An anchor's shank rolls over this part as the winch draws it aboard, and the stowed anchor then rests on it. Lengths count from the roller's middle, radii from its axle.

- Steel axle, 9.53 mm. A guide's legs stand 40 mm to each side.
- Load: 267 N downward.
- A folding arm, 61 mm wide, comes to rest across the roller with its lower edges 30 mm from the axle. It must not touch the roller there.
- Another roller, 50 mm across, stands with its axle 62 mm away.
- A torsion spring lies round the axle at one end, between 22 and 40 mm from the middle. Its coil is 19.2 mm inside and 22.8 mm outside, and closes to 18.5 mm inside. Its 1.8 mm wire legs leave sideways, close along the guide's leg.
- The shank should stay central.
- Wet, no grease. 12,000 a year.

The brief asks for a spool that centres the shank, clears the arm and houses a spring. I mould it in PA6 and let it run on the axle: 267 / (9.5 x 78) = 0.36 MPa needs no bush.

It is 63.5 mm across the flanges and 34 mm at the waist. The arm rests between the flanges, which stand 66 mm apart. The groove begins 3 mm below the rim, so it passes 3.1 mm under the arm's edges.

The ends are hollow, which keeps the walls near 3 mm and makes the spring's room. The hub is 15 mm across at its end, inside the closing coil. The four ribs stop 20 mm from the middle, short of the coil. The rim ends at 36 mm, which leaves 4 mm beside the guide's leg for the wires, while the hub runs on to 39 mm and takes the side thrust.

Both ends are alike, so it can't be fitted the wrong way round. Two side slides form the waist.

The part in FreeCAD (millimetres):

```python
"""Large roller."""

from math import asin, cos, radians, sin, sqrt, tan
import FreeCAD as App
import Part
from FreeCAD import Vector

CHASSIS_T, SHEET_T = 2.5, 2.0
NOSE_W = 45.5
GUIDE_PLAY = 1  # a side, for what its legs spring back
GUIDE_W = NOSE_W - CHASSIS_T - GUIDE_PLAY
ROLLER_WALL, ROLLER_RIB, ROLLER_EDGE, DRAFT = 3, 3.2, 0.8, 0.55
HUB_PLAY = 1  # nylon swells when it is wet
LARGE_STEP, STEP_DRAFT = 3, 3  # the arm's fork rests between the large roller's flanges, clear of its groove
LARGE_HUB = 7.5
LARGE_ROLLER = (31.75, 36, 3, LARGE_STEP, 17, LARGE_HUB, GUIDE_W - SHEET_T - HUB_PLAY, 20, 10)  # its low ribs leave room for the guide spring

ORIGIN, AXIS = Vector(0, 0, 0), Vector(0, 0, 1)


def point(x, z):
    """A point of a roller's section."""
    return Vector(x, 0, z)


def line(start, end):
    return Part.LineSegment(start, end).toShape()


def arc(start, middle, end):
    return Part.Arc(start, middle, end).toShape()


def rounding(before, corner, after):
    """Start, middle and end of the arc that rounds a corner between two straight edges."""
    back = (before - corner).normalize()
    ahead = (after - corner).normalize()
    angle = back.getAngle(ahead) / 2
    setback = ROLLER_EDGE / tan(angle)
    inward = (back + ahead).normalize()
    middle = corner + inward * (ROLLER_EDGE / sin(angle) - ROLLER_EDGE)
    return corner + back * setback, middle, corner + ahead * setback


def roller_pocket(flange, half, rim, step, waist, hub, hub_half, rib):
    """The hollow in one end of a roller: it follows the waist down to a middle web, between four ribs."""
    slope, web, top = tan(radians(DRAFT)), ROLLER_WALL / 2, hub_half + 1
    depth = flange - step - waist
    groove = ((half - rim) ** 2 + depth ** 2) / (2 * depth)
    centre, inner, mouth = waist + groove, groove + ROLLER_WALL, flange - rim
    knee = sqrt(inner ** 2 - (centre - mouth) ** 2)
    middle = (asin(web / inner) + asin(knee / inner)) / 2

    # the rounding between the web and the curved wall
    reach, rise = inner + ROLLER_EDGE, web + ROLLER_EDGE
    ball = point(centre - sqrt(reach ** 2 - rise ** 2), rise)
    floor = point(ball.x, web)
    wall = ball + (point(centre, 0) - ball) * (ROLLER_EDGE / reach)
    between = ball + (floor + wall - ball * 2).normalize() * ROLLER_EDGE

    mouth_knee = point(mouth, knee)
    mouth_top = point(mouth + (top - knee) * slope, top)
    hub_top = point(hub, top)
    hub_round = rounding(hub_top, point(hub + (top - web) * slope, web), floor)
    section = Part.Wire([
        arc(wall, point(centre - inner * cos(middle), inner * sin(middle)), mouth_knee),
        line(mouth_knee, mouth_top),
        line(mouth_top, hub_top),
        line(hub_top, hub_round[0]),
        arc(*hub_round),
        line(hub_round[2], floor),
        arc(floor, between, wall),
    ])
    pocket = Part.Face(section).revolve(ORIGIN, AXIS, 360)

    foot, crest = ROLLER_RIB / 2, ROLLER_RIB / 2 - rib * slope
    profile = Part.makePolygon([
        Vector(-foot, -flange, 0),
        Vector(foot, -flange, 0),
        Vector(crest, -flange, rib),
        Vector(-crest, -flange, rib),
        Vector(-foot, -flange, 0),
    ])
    ribs = Part.Face(profile).extrude(Vector(0, 2 * flange, 0))
    return pocket.cut(ribs).cut(ribs.rotated(ORIGIN, AXIS, 90))


def roller(flange, half, rim, step, waist, hub, hub_half, rib, bore):
    """A waisted spool about z, cored from both ends."""
    pocket = roller_pocket(flange, half, rim, step, waist, hub, hub_half, rib)
    lean = step * tan(radians(STEP_DRAFT))

    upper_end, upper_rim = point(flange, half), point(flange, half - rim + lean)
    lower_rim, lower_end = point(flange, rim - half - lean), point(flange, -half)
    upper_step, lower_step = point(flange - step, half - rim), point(flange - step, rim - half)
    rounds = [
        rounding(point(hub + 1, half), upper_end, upper_rim),
        rounding(upper_end, upper_rim, upper_step),
        rounding(lower_step, lower_rim, lower_end),
        rounding(lower_rim, lower_end, point(hub + 1, -half)),
    ]
    core = Part.makePolygon([
        rounds[3][2],
        point(hub + 1, -half),
        point(hub + 1, -hub_half),
        point(bore / 2, -hub_half),
        point(bore / 2, hub_half),
        point(hub + 1, hub_half),
        point(hub + 1, half),
        rounds[0][0],
    ])
    section = Part.Wire([
        *core.Edges,
        arc(*rounds[0]),
        line(rounds[0][2], rounds[1][0]),
        arc(*rounds[1]),
        line(rounds[1][2], upper_step),
        arc(upper_step, point(waist, 0), lower_step),
        line(lower_step, rounds[2][0]),
        arc(*rounds[2]),
        line(rounds[2][2], rounds[3][0]),
        arc(*rounds[3]),
    ])
    spool = Part.Face(section).revolve(ORIGIN, AXIS, 360)
    return spool.cut(pocket).cut(pocket.mirror(ORIGIN, AXIS))


result = roller(*LARGE_ROLLER)
Part.show(result)
```
